- Closes each end of a servo rotor, supports the bandage wound over the magnets and takes balancing putty.
- Datum: the core's end face, on the shaft's axis.
- Shaft: 38.03 mm.
- Core: 72 mm across, with six 8 mm holes on a 55 mm circle.
- Magnets: 12 rows, 26° wide, between radius 36.05 and 39 mm. Alternate rows stop 0.4 mm and 2.6 mm short of the core's end. At either end, seen from outside, one of the core's holes lies 11.67° anticlockwise from the middle of each row that stops 2.6 mm short.
- The bandage covers 3 mm of the plate and must find no open gap. The plate must never press on a magnet.
- Axial room: 5 mm to the shaft's collar.
- Must not short-circuit the magnets' flux.
- 2,500 rpm; about 100 K warmer in use.
- The yearly need is 12,000, the same piece at both ends.

The magnets' ends ask for a non-magnetic plate, and the lugs make it a shape to cast, so it is die-cast in A380.

The plate is 5 mm thick and 78 mm across, level with the magnets. Six lugs, 2.2 mm high and 22° wide, fill the ends of the rows that stop 2.6 mm short. Every row then keeps 0.4 mm of play, and the plate seats on the core alone.

Two 7.8 mm studs in the core's holes set its angle, so the lugs meet the right rows without a jig.

The bore is turned to 37.98 mm, 0.05 mm under the shaft. At 100 K warmer, A380 outgrows steel by (21.8 − 11.5)e-6 × 38 × 100 = 0.039 mm, so little press remains. The studs and the bonded bandage then hold the plate.

A trough 2 mm deep, between radii 25 and 34 mm, holds the putty against centrifugal force.

The part in CadQuery (millimetres):

```python
"""End plate."""

import math
import cadquery as cq

LEAD_IN = 0.5
STACK_L = 90
CORE_DRAFT = 2
SLOTS = 18
POLES, CORE_D, CORE_BORE, CORE_FIT = 12, 72, 38, 0.03  # the shaft is CORE_FIT larger than the core's bore
END_PLATE_FIT = 0.05
END_PLATE_BORE = CORE_BORE + CORE_FIT - END_PLATE_FIT
CORE_HOLE_D = 8
CORE_HOLE_PCD = 55
CORE_HOLE_ANGLE = 15
MAGNET_T = 2.95
MAGNET_L = 29
MAGNET_RINGS = 3
GLUE_GAP = 0.05
ROTOR_D = CORE_D + 2 * (GLUE_GAP + MAGNET_T)
ROW_PLAY = 0.4  # at each end of a magnet row, so that the end plates seat on the core
ROW_SHIFT = STACK_L - MAGNET_RINGS * MAGNET_L - 2 * ROW_PLAY
SKEW = 360 / math.lcm(SLOTS, POLES) / MAGNET_RINGS
END_PLATE_T = 5
END_LUG_ARC = 22
END_TROUGH = (25, 34, 2)
END_STUD_D = CORE_HOLE_D - 0.2


def lean(height, degrees):
    return height * math.tan(math.radians(degrees))


def half_section(points):
    """A solid from (radius, z) points, revolved about z."""
    return cq.Workplane("XZ").polyline(points).close().revolve(360, (0, 0, 0), (0, 1, 0))


def sector(workplane, inner, outer, arc, inset=0):
    """A ring sector about +x, with all its sides moved in by inset."""
    inner, outer = inner + inset, outer - inset

    def corner(r, side):
        angle = side * (math.radians(arc / 2) - math.asin(inset / r))
        return r * math.cos(angle), r * math.sin(angle)

    return (
        workplane.moveTo(*corner(inner, -1))
        .threePointArc((inner, 0), corner(inner, 1))
        .lineTo(*corner(outer, 1))
        .threePointArc((outer, 0), corner(outer, -1))
        .close()
    )


def end_plate_casting():
    """z = 0 lies on the core. Six lugs fill the ends of every other magnet row, two studs clock it in the core's holes, and the trough takes the balancing putty."""
    inner, outer, depth = END_TROUGH
    floor = END_PLATE_T - depth

    def rounded(edge):
        if edge.geomType() != "CIRCLE":
            return False
        z = edge.Center().z
        return abs(z - floor) < 1e-3 or (abs(z - END_PLATE_T) < 1e-3 and edge.radius() > outer + 1)

    disc = half_section([
        (CORE_BORE / 2 - 0.6, 0),
        (ROTOR_D / 2, 0),
        (ROTOR_D / 2 - lean(END_PLATE_T, CORE_DRAFT), END_PLATE_T),
        (outer, END_PLATE_T),
        (outer - 0.5, floor),
        (inner + 0.5, floor),
        (inner, END_PLATE_T),
        (CORE_BORE / 2 + LEAD_IN, END_PLATE_T),
        (CORE_BORE / 2 - 0.3, END_PLATE_T - LEAD_IN - 0.3),
    ]).edges().filter(rounded).fillet(0.8)

    draft = lean(ROW_SHIFT, 3)
    lug_size = (CORE_D / 2 + 0.2, ROTOR_D / 2, END_LUG_ARC)
    lug_root = sector(cq.Workplane("XY"), *lug_size)
    lug = sector(lug_root.workplane(offset=-ROW_SHIFT), *lug_size, inset=draft).loft(ruled=True).val()
    lugs = cq.Workplane("XY").polarArray(0, 0, 360, POLES // 2).eachpoint(lambda loc: lug.moved(loc))

    stud = cq.Solid.makeCone(
        END_STUD_D / 2, END_STUD_D / 2 - draft, ROW_SHIFT, cq.Vector(0, 0, 0), cq.Vector(0, 0, -1)
    )
    studs = (
        cq.Workplane("XY")
        .polarArray(CORE_HOLE_PCD / 2, CORE_HOLE_ANGLE - SKEW, 360, 2)
        .eachpoint(lambda loc: stud.moved(loc))
    )
    return disc.union(lugs).union(studs)


# the bored seat, with its lead-in
bore = half_section([
    (0, END_PLATE_T + 1),
    (END_PLATE_BORE / 2, END_PLATE_T + 1),
    (END_PLATE_BORE / 2, LEAD_IN),
    (END_PLATE_BORE / 2 + LEAD_IN + 1, -1),
    (0, -1),
])

result = end_plate_casting().cut(bore)
```
